Open screw wells that face up on the outside of a wafer pod would collect particles and liquid, so each of these eight wells gets a cover that a hand can push in and that comes out again for service. The wells are 10.8 mm across, in rigid plastic; four of them keep that width for only 2.5 mm before they narrow to 8.6 mm, and neighbouring ridges leave a circle of 14 mm round the mouth. With 300 openers go 2,400 covers a year, and far more with pods sold alone; they bear no load and see 15 to 30 °C.

A soft plug can hold and seal by its own squeeze, without glue or thread. I mould it in TPE, since a rigid plug 0.6 mm wider than its well couldn't be pushed in by hand.

- **Ring:** it is 11.4 mm across when free, so the 10.8 mm well squeezes it by 0.3 mm a side. Below it the plug tapers to 10.6 mm, which finds the well easily.
- **Length:** the plug is 2.4 mm long and just fits the shallow wells.
- **Hollow:** a recess 7.6 mm across leaves a wall of 1.5 to 1.9 mm, which can give way inward. It also lets the ring slip out of the mould's cavity.
- **Crown:** at 13 mm it covers the well's edge by 1.1 mm all round and stays within the 14 mm circle. It is domed, from 1.6 mm in the middle to 0.5 mm at the edge, so that little catches on it.

CAD program (CadQuery, mm):

```python
"""Screw cap. A soft plug, drawn free; its ring grips and seals the screw's well."""

import cadquery as cq

LEAST_DRAFT = 0.5
CLIP_PLAY = 0.1
SOFT_GRIP = 0.3  # a side
RIB_T = 1.6
CAP_D, CAP_H = 13, 1.6
CAP_BORE = 10.8
CAP_PLUG_L = 2.4
CAP_EDGE = 0.5

neck = CAP_BORE / 2 - CLIP_PLAY
plug = [
    (neck, 0),
    (neck, -CAP_PLUG_L / 6),
    (CAP_BORE / 2 + SOFT_GRIP, -CAP_PLUG_L / 3),
    (CAP_BORE / 2 + SOFT_GRIP, -CAP_PLUG_L / 2),
    (neck, -CAP_PLUG_L),
]

# The crown is level at the axis and falls to the rim.
crown_rise = CAP_H - CAP_EDGE
crown_r = ((CAP_D / 2) ** 2 + crown_rise**2) / (2 * crown_rise)

cap = (
    cq.Workplane("XZ")
    .moveTo(0, CAP_H)
    .radiusArc((CAP_D / 2, CAP_EDGE), crown_r)
    .lineTo(CAP_D / 2, 0)
    .polyline(plug, includeCurrent=True)
    .lineTo(0, -CAP_PLUG_L)
    .close()
    .revolve(360, (0, 0, 0), (0, 1, 0))
)

# The plug's hollow narrows toward the crown.
core = (
    cq.Workplane("XY", origin=(0, 0, -CAP_PLUG_L))
    .circle(CAP_BORE / 2 - RIB_T)
    .extrude(CAP_PLUG_L, taper=LEAST_DRAFT)
)

result = cap.cut(core)
```
